- Recessed window mount in the hatch of a pallet carrier. A camera below reads codes on the load above through it.
- Datum: the hatch plate's top face and the camera's axis.
- Hatch plate: 4 mm thick, round opening of 167. M4 threads at (0, −124) and (±120, 49).
- A rubber mat round it, with a 296 mm opening, is 4 mm thick. Nothing may stand above it, screw heads of 2.2 mm included.
- Two ribs under the hatch have their inner faces at x ±88.
- The camera's lens comes up to 60 mm below the datum when the lift is down.
- A glass disc, 60 × 2, has to be held, with at least 40 mm clear view.
- 120 a year.

The glass must lie deep enough to be safe from pallets, yet above the camera. I put its seat 42 mm below the hatch's face, which leaves about 16 mm to the lens.

The shape is round, thin and open, so it is spun from a 1.5 mm disc of 1050 aluminium and then drilled. At 120 a year a press tool would not pay.

The rim is 280 mm across and takes three screws. Rim and screw heads together stand 3.7 mm high, just under the mat's 4.

From a mouth of 155 the wall slopes at about 45° to a floor of 70, so it stays out of the camera's view and inside the ribs. The floor has an eye of 44 mm. The 60 mm glass is glued on it with an 8 mm overlap all round.

The model, in build123d:

```python
"""Funnel."""

from build123d import *

FUNNEL_DISC, FUNNEL_MOUTH, FUNNEL_FOOT, FUNNEL_EYE, FUNNEL_DEEP, FUNNEL_T = 280, 155, 70, 44, 42, 1.5
FUNNEL_SCREWS = [(0, -124), (-120, 49), (120, 49)]
CLEAR = {3: 3.4, 4: 4.5, 5: 5.5, 6: 6.6, 8: 9, 10: 11, 12: 13.5}  # ISO 273
DOWN = (Align.CENTER, Align.CENTER, Align.MAX)


def level(z):
    return Plane.XY.offset(z)


def holes(plane, spots, d, depth):
    """Holes from the plane into the piece that is being built."""
    with Locations(plane), Locations(*spots):
        Cylinder(d / 2, depth, align=DOWN, mode=Mode.SUBTRACT)


def outline(*corners):
    """A polygon; a corner (x, y, r) is rounded."""
    with BuildSketch() as sketch:
        Polygon(*[c[:2] for c in corners], align=None)
        for x, y, r in (c for c in corners if len(c) == 3):
            fillet(sketch.vertices().sort_by_distance((x, y, 0))[0], r)
    face = sketch.face()
    return face if face.normal_at().Z > 0 else -face


def folded(path, t, r):
    """The section of a bent sheet: the path is one face, the thickness lies to its left, r is the inside radius."""
    points = [Vector(p) for p in path]
    ways = [(b - a).normalized() for a, b in zip(points, points[1:])]
    near, far = [], []
    for p, a, b in zip(points, ways[:1] + ways, ways + ways[-1:]):
        q, turn = p + Vector(-a.Y - b.Y, a.X + b.X) * (t / (1 + a.dot(b))), a.cross(b).Z
        radii = [(r + t,), (r,)] if turn > 0.01 else [(r,), (r + t,)] if turn < -0.01 else [(), ()]
        near.append((p.X, p.Y, *radii[0]))
        far.append((q.X, q.Y, *radii[1]))
    return outline(*near, *far[::-1])


FUNNEL = [(FUNNEL_EYE / 2, -FUNNEL_DEEP), (FUNNEL_FOOT / 2, -FUNNEL_DEEP), (FUNNEL_MOUTH / 2, FUNNEL_T), (FUNNEL_DISC / 2, FUNNEL_T)]
FUNNEL_BEND = 3


def funnel_section():
    return folded(FUNNEL[::-1], FUNNEL_T, FUNNEL_BEND)


with BuildPart() as funnel:
    revolve(Plane.XZ * funnel_section(), Axis.Z)
    holes(level(FUNNEL_T), FUNNEL_SCREWS, CLEAR[4], FUNNEL_T)

result = funnel.part
```
